- Job: closes all 96 wells of a PCR plate, each sealed from the next, for one use. The liquid must stay visible.
- Datum: plate centre. Wells 12 x 8 at 9 mm pitch; rims 5.8 mm inside, 6.8 mm outside, 0.5 mm above a deck of 123 x 81.5 mm. Plate footprint 127.76 x 85.48 mm; stay inside it.
- Laid by hand, up to 4 mm off either way.
- A grip strip continues from each short end and hangs on this piece until torn off. The shared edge must carry a 24 N peel pull taken by an 8 mm pinch, yet tear from a corner below 10 N.
- A release liner underneath ends 63.5 mm from centre; about 1 mm of it should stand free when a grip is folded back.
- Wells at 98 °C and 1.2 bar gauge; flat lid above at 105 °C, 300 N. Freezer at -20 °C.
- 5 million a year.

The sheet has to be clear, stay stiff at 105 °C and seal wherever a rim touches it. I use 0.050 mm polyester film with 0.041 mm of acrylic adhesive over the whole underside, die-cut from the roll.

At 79.4 mm wide it passes the outer rims by 4.8 mm, so 0.8 mm is left when it lies 4 mm off. At 125.1 mm long it ends 1.05 mm beyond the deck, which leaves an edge to pick at, and 1.33 mm inside the footprint when centred. The liner reaches 0.95 mm further, as asked.

Laid 4 mm off, the sheet does not stay inside the footprint: it sticks out 2.67 mm at an end or 0.96 mm at a side, adhesive down. No width cures the sides, as covering the rims 4 mm off takes 77.8 mm and the footprint then leaves 77.48 mm. A length of 119.76 mm would cure the ends, but it would bare 3.62 mm of liner instead of about 1 mm, and stop 1.62 mm short of the deck's end with no edge to pick at. The instructions for use must therefore say to lift and lay again, before rubbing down, any sheet with a perforated line or a long side outside the plate's base, which happens from 1.33 mm off lengthwise or 3.04 mm sideways. The grips, still on at that point, always overhang the base and don't count.

Each short end is a perforated line: 74 slits at 1 mm pitch leave 75 bridges of 0.5 mm. One bridge breaks at 0.5 x 0.05 x 175 MPa = 4.4 N, and the eight in a pinch bear 35 N against 24 N. An open cut of 2.45 mm at each edge starts the tear. The top stays plain, because the lid presses on it.

The part in build123d (millimetres):

```python
"""Face film. The sheet between its tear lines: polyester with adhesive underneath, which closes each well with a ring seal on its rim."""

from build123d import *

POLYESTER_T = 0.05
ADHESIVE_T = 0.041
FILM_T = POLYESTER_T + ADHESIVE_T
SHEET_W = 79.4
TEAR_SPAN = 125.1  # inside the SBS footprint when centred, and inside the liner's ends, which a tab bares when it is bent back
SLITS, SLIT_PITCH, BRIDGE, SLIT_W = 74, 1, 0.5, 0.1  # micro-perforation
SLIT_L = SLIT_PITCH - BRIDGE
STARTER_L = (SHEET_W - SLITS * SLIT_PITCH - BRIDGE) / 2  # an open cut at each edge starts the tear


def slit_places():
    return GridLocations(TEAR_SPAN, SLIT_PITCH, 2, SLITS)


def starter_places():
    return GridLocations(TEAR_SPAN, SHEET_W, 2, 2)


def perforations():
    """Both tear lines. The film runs on unbroken through the bridges between the slits."""
    with BuildSketch() as slits:
        with slit_places():
            SlotOverall(SLIT_L, SLIT_W, rotation=90)
        with starter_places():
            SlotOverall(2 * STARTER_L, SLIT_W, rotation=90)
    return slits.sketch


with BuildPart() as film:
    with BuildSketch():
        Rectangle(TEAR_SPAN, SHEET_W)
        add(perforations(), mode=Mode.SUBTRACT)
    extrude(amount=FILM_T)

result = film.part
```
